- Forms the underside of a drone's left inner wing panel.
- Datum: the panel's inner end and the local leading edge.
- Panel: 675 mm long. Chord 361 mm and thickness 46 mm at the inner end, 316 and 39 mm at the outer; the leading edge sweeps back 91 mm.
- An upper skin meets it in the plane through leading and trailing edge. A bead of filled epoxy backs the seam inside at both edges.
- Behind it: a rigid foam liner 3.5 mm thick from 5 to 80% of the chord, and a 3 mm rib at each end.
- Over the nacelle a closed nylon box takes the liner's place, 34 mm wide and from the leading edge to 167 mm behind it. It is bonded to the skin and to the main spar, and the nacelle's screws hold in it.
- A motor nacelle sits under it, 254 mm from the inner end. Its cables pass between 32 and 72 mm behind the leading edge, within 10 mm of width. Three 2.9 mm screws pass at 44 mm (12 mm to each side) and 82 mm.
- Air load about 500 Pa on average at 3 g; rain and sun.
- 150 a year, as light as possible.

Where foam backs it, the skin needs no bending stiffness of its own. Over the last fifth of the chord, 72 mm at the inner end, it has nothing else. The air asks about 100 Pa there at 3 g, under which the skin (2.3 GPa), held firmly at both edges, sags about 0.6 mm, and 0.2 mm in level flight. It has to be smooth, tight and light. Polycarbonate sheet formed to 0.38 mm weighs about 0.46 kg/m² and survives knocks that would crack a brittle plastic. Bonded all over to the liner, it becomes the outer face of a stiff shell.

The single curve from leading to trailing edge leaves a forming tool freely, because the skins part in the plane through both edges. Each stops 0.08 mm short of that plane for the bond. At the ends it stops 0.2 mm short of the panel's length.

A router trims it and cuts the nacelle's openings: a 40 x 10 mm cable slot with 4 mm corners, so that no crack starts there, and three 6.5 mm holes that clear the screws. Paint keeps the sun off.

The part in CadQuery (millimetres):

```python
"""Left lower centre skin.

The origin is the leading edge on the aircraft's centre line, 92 mm inboard of the panel's inner end and 12 mm ahead of the leading edge there.
x runs aft along the chord, z up, and the panel lies toward -y.
"""

import math
import cadquery as cq

PARTING = 0.08
END_PLAY = 0.2
FAR = 3000
UP, AFT = cq.Vector(0, 0, 1), cq.Vector(1, 0, 0)
HALF_SPAN = 2590
WING_NOSE_X, WING_TAIL_X = (305, 655), (672, 850)
WING_CHORD = (sum(WING_TAIL_X) - sum(WING_NOSE_X)) / 2
WING_Z, INCIDENCE, WING_BAY = 313, 1.8, 250
WING_THICK, WING_CAMBER = (47, 19), (8, 4)  # aerofoil
WING_SKIN = 0.38
WING_EDGE = 2.4  # thickness of trailing edge
BOOM_Y = 808
PROP_Y = 346
WING_TRIM_R = 2
STUB_Y = 92
COLLAR = 40
COLLAR_PLAY = 1
CENTRE_Y = (STUB_Y, BOOM_Y - COLLAR - COLLAR_PLAY)
NACELLE_SLOT_X, NACELLE_SLOT_HALF, NACELLE_HOLE_D = (384, 424), 5, 6.5
NACELLE_SCREWS = [(396, -12), (396, 12), (434, 0)]


def along(pair, share):
    return pair[0] + (pair[1] - pair[0]) * share


def foil_half(share, thick, edge=WING_EDGE):
    """Half thickness of a NACA four-digit section with a blunt trailing edge."""
    return 5 * thick * (0.2969 * share ** 0.5 - 0.126 * share - 0.3516 * share ** 2 + 0.2843 * share ** 3 - 0.1036 * share ** 4) + edge / 2 * share


def foil_rise(share, camber):
    return camber * (1 - ((share - 0.4) / (0.4 if share < 0.4 else 0.6)) ** 2)


def foil_through(points):
    """An aerofoil's outline through points from the lower trailing edge round the nose to the upper one."""
    spans = len(points) // 2
    round_nose = (points[spans + 1] - points[spans - 1]) * 0.5
    sides = [(points[:spans + 1], [points[1] - points[0], round_nose]), (points[spans:], [round_nose, points[-1] - points[-2]])]
    edges = [cq.Edge.makeSpline(p, tangents=ways, parameters=[float(k) for k in range(spans + 1)], scale=False) for p, ways in sides]
    return cq.Wire.assembleEdges([*edges, cq.Edge.makeLine(points[-1], points[0])])


def foil_shares(first, last, spans=12):
    """Places along the chord, closer at the nose, each with its side: -1 below, 0 the nose, 1 above."""
    return [(along((first, last), 1 - math.cos(k / spans * math.pi / 2)), (k > 0) - (k < 0)) for k in range(-spans, spans + 1)]


def wing_ends(y):
    share = y / HALF_SPAN
    nose, tail = along(WING_NOSE_X, share), along(WING_TAIL_X, share)
    return (cq.Vector(nose, y, WING_Z), cq.Vector(tail, y, WING_Z - (tail - nose) * math.tan(math.radians(INCIDENCE))),
            along(WING_THICK, share), along(WING_CAMBER, share))


def wing_point(y, share, side=0):
    """A point of the wing's mean surface, or of its upper (1) or lower (-1) one."""
    nose, tail, thick, camber = wing_ends(y)
    return nose + (tail - nose) * share + UP * (foil_rise(share, camber) + side * foil_half(share, thick))


def bays(y0, y1):
    """Stations along the span, about a chord apart."""
    count = math.ceil((y1 - y0) / WING_BAY)
    return [along((y0, y1), k / count) for k in range(count + 1)]


def wing(y0, y1):
    return cq.Solid.makeLoft([foil_through([wing_point(y, share, side) for share, side in foil_shares(0, 1)]) for y in bays(y0, y1)], True)


def under_skin(y, share, side, depth):
    """A point so far under the wing's surface, square to it."""
    way = (wing_point(y, share + 0.0001, side) - wing_point(y, share, side)).normalized()
    return wing_point(y, share, side) + (cq.Vector(way.z, 0, -way.x) * side if side else AFT) * depth


def wing_inside(y0, y1, depth):
    return cq.Solid.makeLoft([foil_through([under_skin(y, share, side, depth) for share, side in foil_shares(0, 1 - depth / WING_CHORD)]) for y in bays(y0, y1)], True)


CHORD_WAY = wing_ends(0)[1] - wing_ends(0)[0]
WING_AT = cq.Location(cq.Plane(wing_ends(0)[0], CHORD_WAY, CHORD_WAY.cross(wing_ends(HALF_SPAN)[0] - wing_ends(0)[0])))  # the skins part in this plane


def wing_openings():
    """What the router cuts from the lower centre skin."""
    nacelle = cq.Workplane("XY", origin=(-WING_NOSE_X[0], PROP_Y, 0))
    slot = (
        nacelle.center(sum(NACELLE_SLOT_X) / 2, 0)
        .rect(NACELLE_SLOT_X[1] - NACELLE_SLOT_X[0], 2 * NACELLE_SLOT_HALF)
        .extrude(-200)
        .edges("|Z")
        .fillet(2 * WING_TRIM_R)
    )
    holes = (
        cq.Workplane("XY", origin=(-WING_NOSE_X[0], PROP_Y, 0))
        .pushPoints(NACELLE_SCREWS)
        .circle(NACELLE_HOLE_D / 2)
        .extrude(-200)
    )
    return slot, holes


def make_lower_centre_skin():
    """Its origin lies in the plane in which the skins part."""
    y0, y1 = CENTRE_Y
    shell = cq.Workplane(obj=wing(y0 - 1, y1 + 1)).cut(cq.Workplane(obj=wing_inside(y0 - 2, y1 + 2, WING_SKIN)))
    below = cq.Workplane("XY", origin=(0, y0 + END_PLAY, -FAR)).box(
        2 * FAR, y1 - y0 - 2 * END_PLAY, FAR - PARTING, centered=(True, False, False)
    )
    slot, holes = wing_openings()
    return cq.Workplane(obj=shell.val().moved(WING_AT.inverse)).intersect(below).cut(slot).cut(holes)


result = make_lower_centre_skin().mirror("XZ")
```
